A quadcopter needs 1,600 arms a year, four to a craft, each carrying one motor 295 mm from the craft's centre. Measured from that centre along the arm, two plates clamp it from above and below out to 78.5 mm; M3 bolts pass at 45 mm on the centreline and at 74 mm, 3.5 mm to one side, and that side alternates from corner to corner. M3 screws of the electronics stack stand at 21.6 mm and must not hold the arm, which has to draw straight out. Between the plates a filler takes the root in a notch 18.2 mm wide, its inner corners bevelled at 45° and its side walls reaching out to 35 mm. The motor has a flat 34 mm sole, four M3 screws on a 25 mm circle set at 45° to the arm, and a shaft end screw with a 7.6 mm head that is reached from below; it lifts 33 N and must not rise more than 3 mm. The sole also has three cooling vents, each 10 mm long and 11.5 to 16.5 mm from the motor's axis: one on the side away from the craft and one on either side of the arm's centreline. The motor's controller hooks under the arm's edges between 195 and 249 mm, with 18.3 mm between its ears, and a power plug on the arm, just outside the plates, joins it to the craft. Arms get knocked in handling, and the motor's 42 mm bell should not take the blow.

Stiffness decides the section. Over 216.5 mm of free length, an 18 × 8 mm bar of 55 GPa twill carbon-epoxy rises 2.6 mm under 33 N; at 6 mm thick it would rise 6.3 mm. The outer bolt hole is the weakest place, at 33 × 221 / 158 = 46 MPa.

The arm is routed from flat 8 mm sheet. With both faces alike, turning it over moves the offset hole to the other side, so one shape fits all four corners.

The root starts at 26 mm, clear of the stack screws, and its bevelled corners guide it back into place. Toward the motor the arm flares to 44 mm, so the 34 mm sole and the 42 mm bell stay within its outline. A 9 mm hole on the motor axis lets a key reach the shaft's end screw. The point beyond the motor reaches 327.5 mm, 11.5 mm past the bell, and meets an obstacle straight ahead first. It has a small triangular window, which lets air into the sole's outermost vent.

The bell sets the width of the flare. It stands 21 mm out from the arm's centreline; a flare that only held the sole, 35.6 mm wide, would stand 17.8 mm out and leave the bell to take a blow from the side by 3.2 mm. So the outline takes in a 44 mm circle about the motor's axis, and an upright obstacle meets the arm 22 − 21 = 1 mm before the bell. The flare starts at 249.1 mm, just past the controller's ears, so the edges that they hook under stay 18 mm apart.

The arm lies under the sole's two side vents, and unpierced it would shut them. Each has a 10 × 5 mm slot through the arm, lengthwise, centred 14 mm to the side of the motor's axis. The outline leaves 22 − 16.5 = 5.5 mm of carbon outside each slot.

The model, in CadQuery:

```python
"""Arm. One piece for all corners: two of the four lie upside down. It draws out once its two bolts are out and its plug is parted."""

import math
import cadquery as cq

MOTOR_R = 295  # half the motor diagonal
ARM_T = 8
M3_CLEAR = 3.2
ARM_W = 18
ARM_BOLT_R = 45
CORNER_R, CORNER_T = 74, 3.5  # outer bolt, along and across the arm
ROOT = [(26, 5, 2), (30, ARM_W / 2, 2)]  # it ends short of the stack screw
ARM_HALF = [*ROOT, (259, ARM_W / 2, 50), (298.9, 25.4, 22)]  # it flares past the controller's ears, and takes in a 44 mm circle about the motor axis
ARM_TIP = (329.5, 0, 3.5)
ARM_WINDOW = [(308, 5.5, 1.6), (308, -5.5, 1.6), (321, 0, 1.6)]
SHAFT_WINDOW = 9
FOOT_VENT_R, FOOT_VENT = 14, (10, 5)  # slots under the sole's two side vents
MOTOR_PCD = 25


def turned(x, y, angle):
    c, s = math.cos(math.radians(angle)), math.sin(math.radians(angle))
    return x * c - y * s, x * s + y * c


def flip_y(corners):
    return [(c[0], -c[1], *c[2:]) for c in reversed(corners) if c[1]]


def plate(corners):
    """A plate through corners (x, y, radius)."""
    body = cq.Workplane("XY").polyline([c[:2] for c in corners]).close().extrude(ARM_T)
    for x, y, radius in corners:
        body = body.edges(cq.selectors.NearestToPointSelector((x, y, ARM_T / 2))).fillet(radius)
    return body


MOTOR_HOLES = [turned(MOTOR_PCD / 2, 0, 45 + 90 * k) for k in range(4)]

arm = (
    plate([*ARM_HALF, ARM_TIP, *flip_y(ARM_HALF)])
    .cut(plate(ARM_WINDOW))
    .faces(">Z")
    .workplane(origin=(0, 0, 0))
    .pushPoints([(MOTOR_R, FOOT_VENT_R), (MOTOR_R, -FOOT_VENT_R)])
    .slot2D(*FOOT_VENT)
    .cutThruAll()
    .pushPoints([(ARM_BOLT_R, 0), (CORNER_R, CORNER_T), *[(MOTOR_R + x, y) for x, y in MOTOR_HOLES]])
    .hole(M3_CLEAR)
    .pushPoints([(MOTOR_R, 0)])
    .hole(SHAFT_WINDOW)
)

result = arm
```
